Inside an air cylinder of 25 mm bore, this piece turns air pressure into rod force and carries the moving rings.

- End stops stand 91 mm apart in the bore; the stroke is 75 mm.
- Rod: 11.96 mm, with a square shoulder, then a spigot of 8.03 mm and 8 mm long. The spigot's end is drilled, and its 1 mm rim can be spread.
- Rings, outside x inside x width: split magnet 24.2 x 17 x 4 mm, on the rod side; seal for a 25 mm bore, 18 mm inside, 2.8 mm wide; split wear ring 24.9 x 22 x 3 mm.
- A soft stop ring at the rear: 14 mm across, 3 mm thick, with a 15 mm lip 1.2 mm thick at its back. It stands 1 mm proud.
- Loads: 491 N toward the rod, 378 N away from it.
- The piece itself must never touch the bore.
- Quantity: 5,000 a year.

The stops leave 16 mm for the piston and its proud soft stop, so the piston is 15 mm long. Three grooves of 4.2, 3.2 and 3.2 mm, two lands of 1.2 mm between them and 1 mm at each end use all of it.

It is turned from 6061-T6, which is light and doesn't disturb the magnet's field. The grooves and the rod's seat are cut in one chucking, so they run true to each other. At 24.4 mm outside it clears the bore by 0.3 mm all round, and the wear ring stands 0.25 mm proud of it.

The rod's shoulder sits in a 12 mm socket 5 mm deep. The spigot is pressed through an 8 mm hole, 0.03 mm smaller than itself, and its rim is flared into a countersink 1.8 mm deep. Anaerobic sealant in the socket and the hole keeps air from leaking through the piston along the spigot. The soft stop covers that joint, in a recess 2 mm deep with a 15 mm undercut for its lip.

The part in CadQuery (millimetres):

```python
"""Piston."""

from math import radians, tan
import cadquery as cq

BORE = 25
ROD_D = 12
LEAD = 0.3  # lead-in chamfer of seats, bores and spigots
TAPER = 30  # degrees from the axis to the side of the countersink for the spigot's rim
SEAL_GROOVE_W = 3.2
BUMPER_SINK = 2
BUMPER_LIP_T = 1.2
BUMPER_LIP = 0.5
REAR_BUMPER_D = 14
PISTON_D, PISTON_L, PISTON_LAND = 24.4, 15, 1.2
MAGNET_ID = 17
MAGNET_W = 4
PISTON_SEAL_ID = 18
WEAR_ID = 22
WEAR_W = 3
SIDE_PLAY = 0.2  # of magnet and wear ring in their grooves
MAGNET_X = 1
PISTON_SEAL_X = MAGNET_X + MAGNET_W + SIDE_PLAY + PISTON_LAND
WEAR_X = PISTON_SEAL_X + SEAL_GROOVE_W + PISTON_LAND
PISTON_GROOVES = [(MAGNET_X, MAGNET_W + SIDE_PLAY, MAGNET_ID), (PISTON_SEAL_X, SEAL_GROOVE_W, PISTON_SEAL_ID), (WEAR_X, WEAR_W + SIDE_PLAY, WEAR_ID)]
PISTON_RECESS_X = PISTON_L - BUMPER_SINK
SOCKET_L = 5
SPIGOT_D = 8
FLARE_L = 1.8
FLARE_D = SPIGOT_D + 2 * FLARE_L * tan(radians(TAPER))
PISTON_END = [(0, PISTON_D - 2 * LEAD), (LEAD, PISTON_D)]
PISTON_SOCKET = [(0, ROD_D + 2 * LEAD), (LEAD, ROD_D), (SOCKET_L, ROD_D), (SOCKET_L, SPIGOT_D + 2 * LEAD), (SOCKET_L + LEAD, SPIGOT_D)]
PISTON_RECESS = [(PISTON_RECESS_X - FLARE_L, SPIGOT_D), (PISTON_RECESS_X, FLARE_D), (PISTON_RECESS_X, REAR_BUMPER_D),
                 (PISTON_L - LEAD, REAR_BUMPER_D), (PISTON_L, REAR_BUMPER_D + 2 * LEAD)]


def half_section(outside, inside):
    """Half the section of a round piece, between two runs of (x, diameter)."""
    return cq.Workplane("XY").polyline([(x, d / 2) for x, d in outside + inside[::-1]]).close()


def band(x, width, d0, d1):
    """Half the section of a groove or a plain ring."""
    return half_section([(x, d1), (x + width, d1)], [(x, d0), (x + width, d0)])


def both_ends(profile, length):
    """A run followed by its mirror image at the far end."""
    return profile + [(length - x, d) for x, d in profile[::-1]]


AXIS = (0, 0, 0), (1, 0, 0)

piston = half_section(both_ends(PISTON_END, PISTON_L), PISTON_SOCKET + PISTON_RECESS).revolve(360, *AXIS)
for x, width, root in PISTON_GROOVES:
    piston = piston.cut(band(x, width, root, BORE).revolve(360, *AXIS))
piston = piston.cut(band(PISTON_RECESS_X, BUMPER_LIP_T, ROD_D, REAR_BUMPER_D + 2 * BUMPER_LIP).revolve(360, *AXIS))

result = piston
```
